Design the piece that holds the lower end of an upright guide shaft under a vehicle's base plate. Take the shaft's axis as datum, with y pointing outward, in mm.

The base plate's underside is 52 above the floor. Around the shaft it has an opening 120 wide that ends at y 41, through which the whole drive unit comes down for service. M10 threads wait in the plate at (±85, 7) and (0, 67). The shaft ends in a spigot 15.96 across and 9 long, with a shoulder level with the plate's underside and an M8 thread in its end.

The shaft pushes sideways with 0.8 kN. When the vehicle is lifted, the sprung unit comes to rest on this piece with 0.4 kN. Half of that is the push of the spring round the shaft, which is then still 10 mm short of slack. Nothing may hang lower than 27 above the floor. Wet floors after cleaning; 160 a year.

The piece bridges the opening from below, so that taking it off frees both the shaft and the way out. A flat plate does that, laser-cut from 10 mm S235 and zinc-plated against the wet floor.

Its outline wraps the three bolts with 17 mm radii and the shaft with 32 mm. Two bolts stand either side of the opening and the third beyond its end, so the plate is held on three sides. The third is 20 mm long, but the two at the sides must be 35 mm: they come out last, and let the plate down the 10 mm that slackens the spring with 35 - 10 - 10 = 15 mm of bolt still reaching up into the base plate, enough to fill its 10 mm of thread. A jack must carry the unit's weight before they are taken out.

The shaft's seat is reamed to 16 mm, because it places the shaft; the bolt holes are 11 mm and leave room to line it up. At 10 mm the plate is 1 mm thicker than the spigot is long, so the shaft's screw clamps the plate.

The resting unit bends it with 0.4 kN × 170 / 4 = 17 Nm, about 12 MPa across the seat. Its underside is 42 mm above the floor, which leaves 15 mm for bolt heads.

CAD program (FreeCAD, mm):

```python
"""Shaft foot."""

import math

import FreeCAD as App
import Part
from FreeCAD import Vector

CLEAR = {3: 3.4, 4: 4.5, 5: 5.5, 6: 6.6, 8: 9, 10: 11}  # clearance holes, ISO 273


def polar(r, angle):
    return r * math.cos(math.radians(angle)), r * math.sin(math.radians(angle))


SHAFT_SPIGOT = 16
FOOT_T, FOOT_SCREWS = 10, [(-85, 7), (85, 7), (0, 67)]


def wire_face(runs):
    """A face from (start, middle, end) arcs, joined by straight lines."""
    edges = []
    for (a, mid, b), (c, _, _) in zip(runs, runs[1:] + runs[:1]):
        edges.append(Part.Arc(a, mid, b).toShape())
        edges.append(Part.makeLine(b, c))
    return Part.Face(Part.Wire(edges))


def wraps(circles):
    """The arcs of a band laid anticlockwise round circles (x, y, r)."""
    normals = [math.degrees(math.atan2(b[1] - a[1], b[0] - a[0])
                            - math.acos((a[2] - b[2]) / math.hypot(b[0] - a[0], b[1] - a[1])))
               for a, b in zip(circles, circles[1:] + circles[:1])]
    runs = []
    for (x, y, r), start, end in zip(circles, normals[-1:] + normals[:-1], normals):
        sweep = (end - start) % 360
        runs.append([Vector(x, y, 0) + Vector(*polar(r, start + sweep * k), 0) for k in (0, 0.5, 1)])
    return runs


def hull(circles):
    return wire_face(wraps(circles))


def holes(points, d):
    return [Part.makeCylinder(d / 2, FOOT_T + 2, Vector(x, y, -1)) for x, y in points]


def make_shaft_foot():
    foot = hull([(*FOOT_SCREWS[0], 17), (0, 0, 32), (*FOOT_SCREWS[1], 17), (*FOOT_SCREWS[2], 17)])
    foot = foot.extrude(Vector(0, 0, FOOT_T))
    for hole in holes(FOOT_SCREWS, CLEAR[10]) + holes([(0, 0)], SHAFT_SPIGOT):
        foot = foot.cut(hole)
    return foot


result = make_shaft_foot()
Part.show(result)
```
